This post carries a flute's key hinge between two keys, and also anchors a key spring. Take the hinge axis as datum, with "down" toward the rib that the post stands on.

- Rib: top face 10.06 mm down at its crest, 0.8 mm thick, 4.8 mm wide, with a 1.8 mm hole for the post. It is curved across its width, to a radius of 10.7 mm on top.
- Hinge rod: 2.17 mm, running through the post. It is aligned with three other posts after mounting.
- Hinge tubes: 3.2 mm outside, bearing endwise on both sides, on faces 1.7 mm from the post's centre.
- Spring: 0.7 mm wire, parallel to the hinge and 3.6 mm down. Its tail is hammered to 1.37 × 0.28 mm for 1 mm, then tapers to round over 0.84 mm. The tail ends 1.3 mm beyond the post's centre and must hold by itself.
- A 2.8 mm bar passes alongside. Its centre is 3.9 mm to one side and 5.2 mm down, and moves outward in use.

The hinge can load the post with 10 N from any side. Sweat reaches it. We build 4,000 a year.

The post has to give two square bearing faces, a true bore and a grip on the spring, yet stay slim beside the bar. I turn it from nickel silver bar as a 4.8 mm ball on a waisted neck. Flats 1.7 mm each side of centre are 3.4 mm across, so a 3.2 mm tube bears fully.

The bore is reamed to 2.2 mm once the posts stand in line. A 1.75 mm spigot, 0.7 mm long, locates the post in the rib, and a 4.2 mm foot gives the braze its area. The foot is flat and the rib's top is curved, so the gap grows to 2.1² / (2 × 10.7) = 0.21 mm at the foot's two sides. Over the middle 3.2 mm it stays within 0.12 mm, which the braze fills readily, and a fillet closes the rest.

The spring slides through a 0.75 mm hole. A broached slot, 1.29 mm wide and 0.33 mm high, opens on the tail's side. It is 0.08 mm narrower than the flat, so the tail wedges and cannot turn.

The stem is at most 3.7 mm thick beside the bar, which leaves over 0.6 mm. The slotted neck is the weakest section: 10 N along the hinge gives 10 × 3.6 / 0.77 = 47 MPa there.

The part in CadQuery (millimetres):

```python
"""Middle post."""

from math import cos, radians, sqrt
import cadquery as cq

BORE = 19
WALL = 0.4
TUBE_R = BORE / 2 + WALL
SOLDER_GAP = 0.05  # on the diameter
RIM_H = 12
POST_ANGLE = 54
RIB_T = 0.8
BALL_D, BALL_FLAT = 4.8, 1.7
NECK_D, WAIST_D, BULB_D, ANKLE_D, FOOT_D = 3, 2.7, 3.7, 3.2, 4.2
NECK_DROP, BULB_H, FOOT_H = 4.8, 1.5, 0.7
SPIGOT_HOLE, SPIGOT_L = 1.8, 0.7
PAD_PROUD = 0.45
PAD_SEAT = 0.25  # the rim lies this deep in the shut pad, which is bedded on it under a clamp
HINGE_Z = RIM_H + PAD_PROUD - PAD_SEAT
HINGE_R = HINGE_Z / cos(radians(POST_ANGLE))
HINGE_BORE = 2.2
C_WIRE = 0.7
SPRING_DROP = 3.6
SPRING_TAIL = 1.3
SPRING_PLAY = 0.05  # the wire slides through its hole, and only its hammered tail grips
FLAT_L, FLAT_THICK, FLAT_WIDE, FLAT_TAPER = 1, 0.4, 1.96, 1.2  # the hammered tail: its length, then in wire diameters
WEDGE_GRIP = 0.08  # the tail is driven into a broached slot that is this much narrower, instead of cutting its own
POST_H = HINGE_R - TUBE_R - RIB_T


def post_blank(height):
    """A post as turned: the ball's middle at the origin, the foot at -height."""
    ball, neck, spigot = BALL_D / 2, NECK_D / 2, (SPIGOT_HOLE - SOLDER_GAP) / 2
    chin, bulb_end = -sqrt(ball**2 - neck**2), BULB_H - height
    return (
        cq.Workplane("XZ")
        .moveTo(0, ball)
        .threePointArc((ball, 0), (neck, chin))
        .threePointArc((WAIST_D / 2, (chin - NECK_DROP) / 2), (neck, -NECK_DROP))
        .threePointArc((BULB_D / 2, (bulb_end - NECK_DROP) / 2), (ANKLE_D / 2, bulb_end))
        .lineTo(FOOT_D / 2, FOOT_H - height)
        .lineTo(FOOT_D / 2, -height)
        .lineTo(spigot, -height)
        .lineTo(spigot, -height - SPIGOT_L)
        .lineTo(0, -height - SPIGOT_L)
        .close()
        .revolve(360, (0, 0, 0), (0, 1, 0))
    )


def wedge_slot(wire):
    """Width and height of the slot for a spring's tail, and how far it runs past the post's axis."""
    return FLAT_WIDE * wire - WEDGE_GRIP, FLAT_THICK * wire + SPRING_PLAY, FLAT_L + FLAT_TAPER * wire - SPRING_TAIL


height = POST_H
flats = [1, -1]
bore = HINGE_BORE
wire = C_WIRE
tail = 1

piece = post_blank(height)
for side in flats:
    piece = piece.cut(
        cq.Workplane("YZ").workplane(offset=side * BALL_FLAT).circle(BALL_D / 2).extrude(side * BALL_D)
    )

piece = piece.cut(cq.Workplane("YZ").circle(bore / 2).extrude(BALL_D, both=True))
piece = piece.cut(
    cq.Workplane("YZ").moveTo(0, -SPRING_DROP).circle((wire + SPRING_PLAY) / 2).extrude(BALL_D, both=True)
)

width, thick, past = wedge_slot(wire)
piece = piece.cut(
    cq.Workplane("YZ")
    .workplane(offset=-tail * past)
    .moveTo(0, -SPRING_DROP)
    .rect(width, thick)
    .extrude(tail * BALL_D)
)

result = piece
```
